Behind the piston of a small air gripper sits a return spring, and this part closes that end of the cylinder and backs the spring. Depths are from its outer face.

- Screws into an M22 × 0.75 thread, flush with the housing, down to a shoulder at 4.8 mm. The thread ends at 3.7 mm, and the shoulder's opening is 20.3 mm across.
- The spring is 15.8 mm across, of 1.2 mm wire. Its end must rest at 1.2 mm, be kept central, and push with 20 to 31 N about 3 million times a year.
- The piston's rear rim, 16.3 to 19.6 mm across, normally stops at 5.3 mm. With the gripper's jaws removed it must be caught within 1 mm more, under up to 220 N.
- The spring's room must breathe to the outside.
- It has to come out for spring changes.
- 800 a year, in dusty air at 5 to 60 °C.

The spring's resting depth leaves a floor only 1.2 mm thick, with a hard wire end working on it. That rules out soft aluminium, so the cap is turned from free-cutting steel and blackened.

The spring sits in a ring-shaped seat with a 16.3 mm outer wall, 0.25 mm clear all round, which keeps it central. The rim outside the seat ends at 4.8 mm and catches the piston 0.5 mm past its normal stop.

A 9 mm boss stands inside the spring, whose inner diameter is 13.4 mm. It gives a T20 socket the full 4.8 mm of depth where the floor alone would give 1.2 mm. The socket goes right through, so the same hole drives the cap and vents the spring's room. A plain 21 mm nose beyond the thread lets the end face seat squarely on the shoulder.

CAD program (FreeCAD, mm):

```python
"""Spring cap. Its face lies on z = 0, and the spring's seat is open upward."""

import math

import FreeCAD as App
import Part
from FreeCAD import Vector

MOUTH = 0.3  # chamfer at the thread's start, the seat's mouth and the boss's end
SMALL_MOUTH = 0.15
CAP_EDGE = 0.1
CAP_THREAD_D = 22  # M22 x 0.75
CAP_NOSE_D = 21  # the plain end that seats
CAP_NOSE_L = 1.7
SPRING_CAP_L = 4.8  # it stops the piston 0.5 beyond the stroke if the jaws are off
SPRING_CAP_FLOOR = 1.2
SPRING_CAP_BOSS_D = 9
RECESS_D = 16.3
SOCKET_OUTER = 3.95
SOCKET_INNER = 2.85
SOCKET_PILOT_D = 2.9
SOCKET_R = 0.35


def polar(radius, angle):
    return Vector(radius * math.cos(angle), radius * math.sin(angle), 0)


def six_lobe():
    """The socket T20."""
    lobe = SOCKET_OUTER / 6
    outer = SOCKET_OUTER / 2
    lobe_at = SOCKET_INNER / 2 + lobe
    # each corner's round touches the outer circle from inside and the lobe from outside
    round_at = outer - SOCKET_R
    turn = math.acos((round_at**2 + lobe_at**2 - (lobe + SOCKET_R)**2) / (2 * round_at * lobe_at))
    edges = []
    for i in range(6):
        angle = i * math.pi / 3
        lobe_center = polar(lobe_at, angle)
        rounds = []
        lobe_ends = []
        for side in (-turn, turn):
            center = polar(round_at, angle + side)
            on_outer = polar(outer, angle + side)
            on_lobe = lobe_center + (center - lobe_center) * (lobe / (lobe + SOCKET_R))
            direction = on_outer + on_lobe - center * 2
            middle = center + direction * (SOCKET_R / direction.Length)
            rounds.append(Part.Arc(on_outer, middle, on_lobe).toShape())
            lobe_ends.append(on_lobe)
        lobe_arc = Part.Arc(lobe_ends[0], polar(SOCKET_INNER / 2, angle), lobe_ends[1]).toShape()
        outer_arc = Part.Arc(polar(outer, angle + turn), polar(outer, angle + math.pi / 6),
                             polar(outer, angle + math.pi / 3 - turn)).toShape()
        edges += [rounds[0], lobe_arc, rounds[1], outer_arc]
    return Part.Face(Part.Wire(edges))


def cap_nose(length):
    """(radius, z) from the end of a cap's thread to the face that seats."""
    thread, nose, start = CAP_THREAD_D / 2, CAP_NOSE_D / 2, length - CAP_NOSE_L
    return [(thread, start - (thread - nose)), (nose, start), (nose, length - CAP_EDGE), (nose - CAP_EDGE, length)]


thread, seat, boss, top = CAP_THREAD_D / 2, RECESS_D / 2, SPRING_CAP_BOSS_D / 2, SPRING_CAP_L
profile = [(0, 0), (thread - MOUTH, 0), (thread, MOUTH), *cap_nose(top), (seat + MOUTH, top),
           (seat, top - MOUTH), (seat, SPRING_CAP_FLOOR), (boss, SPRING_CAP_FLOOR), (boss, top - MOUTH),
           (boss - MOUTH, top), (0, top), (0, 0)]
face = Part.Face(Part.makePolygon([Vector(r, 0, z) for r, z in profile]))
cap = face.revolve(Vector(0, 0, 0), Vector(0, 0, 1), 360)
cap = cap.cut(Part.makeCylinder(SOCKET_PILOT_D / 2, top + 2, Vector(0, 0, -1)))
cap = cap.cut(six_lobe().extrude(Vector(0, 0, top)))
cap = cap.cut(Part.makeCone(SOCKET_OUTER / 2 + SMALL_MOUTH, 0, SOCKET_OUTER / 2 + SMALL_MOUTH))

result = cap
Part.show(result)
```
